A delivery robot's battery slides in from the rear and lies on the chassis plate. This part closes the opening, keeps the battery from sliding back and carries the main breaker. A dealer must be able to take it off with one hand tool.

Heights are from the chassis plate's top face, depths from the rear faces of two posts.

- Posts: 16 mm square, at x ±72, each with an M4 thread facing rearward, 31.5 up.
- Battery: 120 wide, 50 high, 2.9 kg, its rear end 74 ahead of the posts' faces. Its socket and strap start 18 up.
- Breaker: body 32 × 22, ears with M3 holes 42 apart, rocker 24 × 14, to be worked from outside.
- The skin's opening is 172 wide and 64 high.
- A knock may throw the battery back at 2 g.
- 1,500 a year.

Closing the hole and holding the battery are 74 mm apart, so one folded sheet does both. A wall 164 × 60 mm screws to the posts. From its foot a tongue 110 mm wide runs forward on the chassis plate, passing between the posts, and ends in an upturned lip 0.5 mm behind the battery. Two M4 screws free everything.

The lip is 14 mm high, which leaves the battery's socket and strap clear. At 2 g the battery pushes with 57 N. Taken near the lip's top edge, 12 mm above the fold, that bends the 2 mm sheet to about 9 MPa.

The breaker sits behind a 28 × 18 mm window, offset 30 mm from the middle, with its M3 threads cut straight into the sheet. Mild steel of 2 mm is cut by laser and folded twice. The hatch shows from behind, so it is powder coated white.

CAD program (FreeCAD, mm):

```python
"""Battery hatch. It carries the breaker, and the lip of its tongue keeps the pack from sliding back.

z = 0 is the floor, and the chassis plate's top face is at z = 32. The posts' rear faces are at y = 214, and +y points rearward.
"""

import math
import FreeCAD as App
import Part
from FreeCAD import Vector

SIDES = (-1, 1)
CLEAR = {3: 3.4, 4: 4.5, 5: 5.5, 6: 6.6}  # ISO 273, medium
PLATE_T = 4
BRACKET_T = 2
WALL = 3
BASE_Z = 25
PLATE_Z = BASE_Z + WALL
PLATE_TOP = PLATE_Z + PLATE_T
CASTER_Z = 95
CASTER_POST_H = CASTER_Z - PLATE_TOP
BATTERY = (120, 240, 50)
BATTERY_Y = 20
BATTERY_REAR = BATTERY_Y + BATTERY[1] / 2
PLATE_END = 214
HATCH = (164, 60)
HATCH_POST_X = 72
HATCH_Z = PLATE_TOP + CASTER_POST_H / 2
BREAKER_AT = (30, HATCH_Z)
BREAKER_BOLTS = 42


def mirrored(*points):
    """The points and their images across x = 0."""
    return [(side * x, y) for x, y in points for side in SIDES]


BREAKER_SCREWS = [(BREAKER_AT[0] + side * BREAKER_BOLTS / 2, BREAKER_AT[1]) for side in SIDES]
HATCH_SCREWS = mirrored((HATCH_POST_X, HATCH_Z))

t, tongue, lip = BRACKET_T, BATTERY[0] - 10, BATTERY_REAR + 0.5


def rectangle(x0, x1, z0, z1, r=0):
    """A block as thick as the wall, in its place, with corners of radius r."""
    block = Part.makeBox(x1 - x0, t, z1 - z0, Vector(x0, PLATE_END, z0))
    if r:
        block = block.makeFillet(r, [e for e in block.Edges if abs(e.Length - t) < 1e-6])
    return block


def pane(w, h, r=0, centre=(0, 0)):
    x, z = centre
    return rectangle(x - w / 2, x + w / 2, z - h / 2, z + h / 2, r)


def holes(points, d):
    return [Part.makeCylinder(d / 2, t, Vector(x, PLATE_END, z), Vector(0, 1, 0)) for x, z in points]


def folded(width, height):
    """The tongue and its lip, folded up from one strip with inner radii of t."""
    x, front, rear = -width / 2, lip, PLATE_END + t
    bend_z = PLATE_TOP + 2 * t
    top = PLATE_TOP + height

    def point(y, z):
        return Vector(x, y, z)

    def bend(y, r, start, end):
        angles = [math.radians(a) for a in (start, (start + end) / 2, end)]
        return Part.Arc(*[point(y + r * math.cos(a), bend_z + r * math.sin(a)) for a in angles]).toShape()

    def line(y0, z0, y1, z1):
        return Part.LineSegment(point(y0, z0), point(y1, z1)).toShape()

    profile = Part.Wire([
        line(front, top, front, bend_z),
        bend(front + 2 * t, 2 * t, 180, 270),
        line(front + 2 * t, PLATE_TOP, rear - 2 * t, PLATE_TOP),
        bend(rear - 2 * t, 2 * t, 270, 360),
        line(rear, bend_z, rear - t, bend_z),
        bend(rear - 2 * t, t, 360, 270),
        line(rear - 2 * t, PLATE_TOP + t, front + 2 * t, PLATE_TOP + t),
        bend(front + 2 * t, t, 270, 180),
        line(front + t, bend_z, front + t, top),
        line(front + t, top, front, top),
    ])
    strip = Part.Face(profile).extrude(Vector(width, 0, 0))
    corners = [
        e for e in strip.Edges
        if abs(e.CenterOfMass.z - top) < 1e-4 and abs(abs(e.CenterOfMass.x) - width / 2) < 1e-4
    ]
    return strip.makeFillet(2, corners)


wall = rectangle(-HATCH[0] / 2, HATCH[0] / 2, PLATE_TOP, PLATE_TOP + HATCH[1], 4)

# Room for the bend, with a relief at each end
cuts = [rectangle(-tongue / 2 - t, tongue / 2 + t, PLATE_TOP, PLATE_TOP + 2 * t)]
cuts += [pane(t, 2 * t, 0, (side * (tongue + t) / 2, PLATE_TOP + 2 * t)) for side in SIDES]

cuts += holes(HATCH_SCREWS, CLEAR[4])
cuts.append(pane(28, 18, 2, BREAKER_AT))
cuts += holes(BREAKER_SCREWS, 3)
for tool in cuts:
    wall = wall.cut(tool)

result = wall.fuse(folded(tongue, 14)).removeSplitter()
Part.show(result)
```
